This spring sets the slip torque of a servo's overload clutch. It lies between a toothed wheel and the hub of a pinion on the same axis, sizes in mm.

- Wheel: a pocket with twelve recesses, flanks at 25°, crests on Ø6.89, recesses about 0.17 deep.
- Hub: Ø5.75 with two flats 5.2 apart, and two opposite slots 1.89 wide that start 1.5 from the axis. The spring turns with the slots.
- Height between the pocket's floor and the teeth above: 2.25.
- Push outward on two opposite recesses with about 7.5 N each when seated, and about 17 N when riding over the crests.
- It slips whenever a child holds the arm, so it must not set or shave the plastic.
- Greased, indoors; 200,000 a year.

The force must rise steeply over 0.16 of travel in very little room, which points to hardened steel strip. It is bent soft, then hardened, and tumbled so that its edges don't cut the wheel.

One bow runs round one side of the hub and serves both recesses, so the two forces balance. The strip is 0.35 × 1.9, which leaves 0.35 of height, but the eyes' push on the pocket's upright wall and the hub's slots keep the strip square. Formed as below, the bow pushes 17 N at the crests. Its back then sees 17 N × 3.1 = 52.7 N mm, and 52.7 / (1.9 × 0.35² / 6) is about 1,360 MPa. Good hardened strip stays elastic there, though without much to spare.

Each end curls into a round eye of Ø1.85. It slides in the 1.89 slot, which holds it at its widest so that it can't cock, and it meets the recess with a smooth curve. Fitted, the eyes span about 7.2. The bow is formed 5.5° more open, to 7.47, for preload. A strip 2.2 high, which would fill the room, is too stiff for that: at 206 GPa the bow would give about 34 N per mm of span, so it would push 0.26 × 34 = 8.8 N when seated and 0.58 × 34 = 19.7 N at the crests, about a sixth over the brief. Less preload alone can't put both forces right. At 1.9 high the bow gives 34 × 1.9 / 2.2 = 29.4 N per mm, so 0.26 × 29.4 = 7.6 N when seated and 0.58 × 29.4 = 17 N at the crests.

CAD program (build123d, mm):

```python
"""Clutch spring. A bow of spring strip, drawn as fitted; closing it draws both eyes out of their recesses."""

import math
from build123d import *

SPRING_T = 0.35
SPRING_H = 1.9  # sets the force in proportion; 2.2 would fill the room but push a sixth too hard
SPRING_R, SPRING_BACK, HOLLOW_R = 3.25, 3.1, 0.5  # middle line of the fitted bow: its radius, its back's distance from the axis of wheel and hub, the bend into each eye
EYE_R, EYE_CURL = 0.75, 175  # each end is a round eye, which the hub's slot holds at its widest so that it can't cock
LOBE_SPAN = 7.25
EYE_D = 2 * EYE_R + SPRING_T


def polar(radius, degrees):
    return radius * math.cos(math.radians(degrees)), radius * math.sin(math.radians(degrees))


def spring_bends():
    """Half of the bow from its back to its tail: (radius, degrees to the left) of bow, hollow, nose and curl."""
    eye = Vector((LOBE_SPAN - EYE_D) / 2, SPRING_R - SPRING_BACK)  # seen from the bow's centre
    hollow = SPRING_R + HOLLOW_R
    apart = math.acos((hollow**2 + eye.length**2 - (HOLLOW_R + EYE_R) ** 2) / (2 * hollow * eye.length))
    bow_end = math.degrees(math.atan2(eye.Y, eye.X) + apart)
    x, y = polar(hollow, bow_end)
    nose_start = math.degrees(math.atan2(y - eye.Y, x - eye.X))
    return [(SPRING_R, bow_end - 90), (HOLLOW_R, nose_start - bow_end), (EYE_R, -90 - nose_start), (EYE_R, -EYE_CURL)]


def spring_half():
    """The middle line of that half."""
    at, heading = Vector(0, SPRING_BACK), Vector(1, 0)
    with BuildLine() as half:
        for radius, angle in spring_bends():
            bend = JernArc(at, heading, radius, angle)
            at, heading = bend @ 1, bend % 1
    return half.wire(), at, heading


with BuildPart() as spring:
    with BuildSketch():
        trace(spring_half()[0], SPRING_T)
        mirror(about=Plane.YZ)
    extrude(amount=SPRING_H, dir=(0, 0, 1))

result = spring.part
```
